- Keeps the knuckle of a gripper's finger on its stop until the work folds it.
- The finger's weight turns the knuckle with about 7 Nmm; the spring should hold about three times that, any way up.
- From the stop the joint folds 69 degrees and winds the spring further. Full torque should stay below 70 Nmm, so that the finger still wraps gently.
- Datum: the knuckle's axis. A 5.54 mm bush passes through the spring and must never be gripped.
- Room: 6.6 mm along the axis, 5 mm of radius.
- Each of the two links has a ledge 3.7 mm to one side of the axis, from 5 to 8 mm out. At the stop the links lie 3.6 degrees from a straight line.
- Dry, 0 to 40 °C; 800 a year.

A torsion spring round the bush fits this room and needs no anchor besides the ledges. I coil it from 0.8 mm spring wire to 7.2 mm mean diameter. At the stop it has six turns and the 3.6 degrees between the links; free, it has 42 degrees less.

Its rate is 206,000 × 0.8⁴ / (10.8 × 7.2 × 6) = 181 Nmm a turn. Wound 42 degrees at the stop, it holds 21 Nmm, three times the weight. After another 69 degrees it gives 56 Nmm, and the wire sees about 1,110 MPa, roughly half its strength.

Winding makes a coil smaller. Starting at 6.4 mm inside, it closes to about 6.0 mm and never grips the 5.54 mm bush. The pitch of 0.86 mm leaves a little air between turns, so they do not rub, and the body is 6 mm long in the 6.6 mm gap. The straight legs leave the coil tangentially and reach 6.5 mm out, so their last 1.5 mm rest on the ledges and they need no hooks.

The part in CadQuery (millimetres):

```python
"""Knuckle spring, with its legs as they lie at the stop.

The origin is the coil's centre and z its axis. At the stop this lies 0.3 mm from the knuckle's axis, away from the ledges.
"""

import cadquery as cq

LOWER_ANGLE = 22.4
UPPER_ANGLE = 26
WIRE_D, COIL_R, COIL_PITCH, COIL_TURNS, LEG_L = 0.8, 3.6, 0.86, 6, 6.5
KNUCKLE_COIL = 360 * COIL_TURNS + UPPER_ANGLE - LOWER_ANGLE
degrees = KNUCKLE_COIL

high = COIL_PITCH * degrees / 360
helix = cq.Wire.makeHelix(COIL_PITCH, high, COIL_R, center=cq.Vector(0, 0, -high / 2))
coil = helix.rotate(cq.Vector(0, 0, 0), cq.Vector(0, 0, 1), -90).Edges()[0]

start, start_dir = coil.positionAt(0), coil.tangentAt(0)
end, end_dir = coil.positionAt(1), coil.tangentAt(1)
leg_start = start - start_dir * LEG_L
path = cq.Wire.assembleEdges(
    [
        cq.Edge.makeLine(leg_start, start),
        coil,
        cq.Edge.makeLine(end, end + end_dir * LEG_L),
    ]
)

spring = (
    cq.Workplane(cq.Plane(origin=leg_start, normal=start_dir))
    .circle(WIRE_D / 2)
    .sweep(path, transition="transformed")
)

result = spring
```
